A fixed axle carries each geared hub wheel of a robotic mower. It stands still while the wheel turns round it, and the motor cable leaves through it.

Positions along the axle, in mm from the mower's middle plane:
- 88 to 118: three 15 mm half-round saddles, the outermost ending at 117.5, with a flat clamp plate pressing from above.
- 118.4 to 125.3: rubber grommet that seals the 15 mm round in the chassis wall.
- 144 to 149: lip seal for 15 mm.
- 149.5 to 156.5: bearing 6902, bore 15.
- 158 to 164: planet carrier, bore 17.97, with a flat 7.5 from the centre.
- 171.7 to 181: stator, bore 13.97, with a flat 6.2 from the centre. Its lead enters at 178.5, on the flat's side.
- 182 to 188: bearing 6901, bore 12.

The cable is 4 mm thick. Its sheath ends at 173.5; only the cores go on to the stator, through a rubber sleeve 5 mm outside and 3.6 mm inside. Loads: 220 N upward at 179, and 10.5 N m of torque from the carrier. Damp at the seal. We need 60,000 a year.

Bearings, seal and gears all want round seats on one centre line, so the axle is turned from bar. Stainless 303 cuts freely, which counts at 60,000 a year, and keeps the seal's track free of rust.

It runs from 84 to 188. A 20 mm collar between 156.5 and 158 is the shoulder for the inner bearing on one side and the carrier on the other. Outward from there the seats step down from 18 to 14 to 12 mm, so each part slides on from the end.

Three flats take the torque. The one under the clamp lies 5.5 mm from the centre. A 7 mm bore passes the cable, and a 5 mm cross hole in the stator's flat lets its lead in.

The weakest place is the clamp's flat at the outer saddle: 220 N x 61.5 mm / 257 mm³ = 53 MPa in bending. The torque adds 10,500 / (2 x 91 x 2) = 29 MPa of shear there, where the flat leaves a 2 mm wall over the bore.

CAD program (CadQuery, mm):

```python
"""Axle. The planet carrier is pressed on up to the collar, the stator up to the end of its flat. The flats take their torque, and the stator's turns its lead to the hole.
z runs outward along the axle from the mower's middle plane, and +x is up."""

import math
import cadquery as cq

AXLE_D, AXLE_BORE, AXLE_ENDS, COLLAR_D, COLLAR_X, FLAT_X, FLAT_Z = 15, 7, (84, 188), 20, (156.5, 158), (88, 118), 5.5
GEAR_SEAT, STATOR_SEAT, JOURNAL_X = (18, 7.5, 164), (14, 6.2, 171.7), 182  # the carrier's seat: diameter, flat and outer end; the stator's: diameter, flat and inner end; the outer bearing's shoulder
LEAD_HOLE = 5
LEAD_X = 178.5

SHELL_BEARING = (12, 24, 6, 15.8)


def axle_profile():
    (start, end), (a, b), (gears, _, step), r = AXLE_ENDS, COLLAR_X, GEAR_SEAT, AXLE_D / 2
    collar, seat, stator, journal = COLLAR_D / 2, gears / 2, STATOR_SEAT[0] / 2, SHELL_BEARING[0] / 2
    return [(r - 0.5, start), (r, start + 0.5), (r, a), (collar - 0.6, a), (collar, a + 0.6), (collar, b), (seat, b), (seat, step - 0.5), (seat - 0.5, step), (stator, step),
            (stator, JOURNAL_X - 0.2), (stator - 0.2, JOURNAL_X), (journal, JOURNAL_X), (journal, end - 0.5), (journal - 0.5, end)]


(start, end), bore, mouth = AXLE_ENDS, AXLE_BORE / 2, 0.5 / math.tan(math.radians(30))
flats = [(FLAT_Z, FLAT_X), (GEAR_SEAT[1], (COLLAR_X[1], end)), (STATOR_SEAT[1], (STATOR_SEAT[2], end))]

axle = (
    cq.Workplane("XZ")
    .polyline([(bore, start + mouth), (bore + 0.5, start), *axle_profile(), (bore + 0.5, end), (bore, end - mouth)])
    .close()
    .revolve(360, (0, 0, 0), (0, 1, 0))
)
for flat, (z0, z1) in flats:
    axle = axle.cut(
        cq.Workplane("XY", origin=(flat, 0, z0)).box(AXLE_D - flat, 2 * AXLE_D, z1 - z0, centered=(False, True, False))
    )
axle = axle.cut(cq.Workplane("YZ", origin=(1, 0, LEAD_X)).circle(LEAD_HOLE / 2).extrude(AXLE_D - 1))

result = axle
```
